The iron's temperature controller hangs on the right-hand side of a soldering robot, and this is the main shell of its housing. Its left wall is fixed to a bracket face 100 mm deep and 96 mm high, whose centre lies 63 mm behind the shell's front edge and 41 mm above its mid-height; a cable enters through that face, 8 mm above its centre. Inside go a power supply 30 × 115 × 215 mm, mounted on a separate right-hand panel, a touch screen 30 mm deep in the front, and a 60 × 25 mm fan at the back. Front and back panels fix to 10 mm square bars in the four corners. The two left-hand bars are screwed to this shell's left wall, each by two M3 screws 30 mm from its ends. All together it weighs about 4 kg, and 200 are built yearly.

The right-hand panel carries the supply and has to come off, so the shell is a C of top, left wall and bottom, folded from one 1.5 mm steel blank with two bends.

The contents set its size. Fan and supply side by side need 90 mm, and the shell is 103 mm wide. Screen and supply one behind the other need 145 mm, and it is 150 mm deep. The 290 mm height leaves room for leads above and below the supply.

The left wall carries everything. Four M5 screws on a 50 mm square hold it flat against the bracket, which backs the thin sheet. With 4 kg centred about 51 mm out, the moment is 2 N m, or some 20 N a screw.

Eleven slots, 70 × 6 mm, let air in through the bottom. Their 4,500 mm² is well above the fan's opening. A 20 mm hole takes the cable's grommet, an earth stud has its own hole, and the shell is painted.

CAD program (CadQuery, mm):

```python
"""Controller case."""

import cadquery as cq

BOTH = (-1, 1)

SHEET = 1.5
BEND_R = 1.5
CASE_HOLE = 20
MEMBER_Y = (530, 640)
SPAN_HALF = 372
COLUMN_T = 30
COLUMN_MID = sum(MEMBER_Y) / 2
CASE = (103, 150, 290)
CASE_BAR = 10
CASE_BRACKET = (12, 100, 96)
CASE_AT = (SPAN_HALF + COLUMN_T + CASE_BRACKET[0] + CASE[0] / 2, 522, 469)
BRACKET_Z = 41
CASE_BARS = [(sx * (CASE[0] / 2 - SHEET - CASE_BAR / 2), sz * (CASE[2] / 2 - SHEET - CASE_BAR / 2 - BEND_R)) for sx in BOTH for sz in BOTH]
CLEARANCE = {2: 2.4, 2.9: 3.4, 3: 3.4, 4: 4.5, 4.2: 4.8, 5: 5.5, 6: 6.6, 8: 9}

# places on the case wall, as (y, z)
CASE_BOND = (20, -40)  # a panel's own earth stud
CASE_WALL = -CASE[0] / 2
BRACKET_MID = COLUMN_MID - CASE_AT[1]
CASE_SCREWS = [(BRACKET_MID + sy * 25, BRACKET_Z + sz * 25) for sy in BOTH for sz in BOTH]
CASE_BAR_SCREWS = [(y, z) for x, z in CASE_BARS if x < 0 for y in (30, CASE[1] - 30)]
CASE_GROMMET = (BRACKET_MID, BRACKET_Z + 8)

top = CASE[2] / 2

# the folded sheet, open towards +x
inside = (
    cq.Workplane("XY")
    .box(CASE[0] - SHEET, CASE[1], CASE[2] - 2 * SHEET, centered=(True, False, True))
    .edges("|Y and <X")
    .fillet(BEND_R)
    .translate((SHEET / 2, 0, 0))
)
case = (
    cq.Workplane("XY")
    .box(*CASE, centered=(True, False, True))
    .edges("|Y and <X")
    .fillet(BEND_R + SHEET)
    .cut(inside)
)

# air comes in from below
case = (
    case.copyWorkplane(cq.Workplane("XY", origin=(0, 0, -top)))
    .pushPoints([(0, 20 + 11 * k) for k in range(11)])
    .slot2D(70, 6)
    .cutBlind(SHEET)
)

# cable hole and clearance holes
wall = cq.Workplane("YZ", origin=(CASE_WALL, 0, 0))
for places, d in (
    ([CASE_GROMMET], CASE_HOLE),
    (CASE_SCREWS, CLEARANCE[5]),
    (CASE_BAR_SCREWS, CLEARANCE[3]),
    ([CASE_BOND], CLEARANCE[4]),
):
    case = case.copyWorkplane(wall).pushPoints(places).circle(d / 2).cutBlind(SHEET)

result = case
```
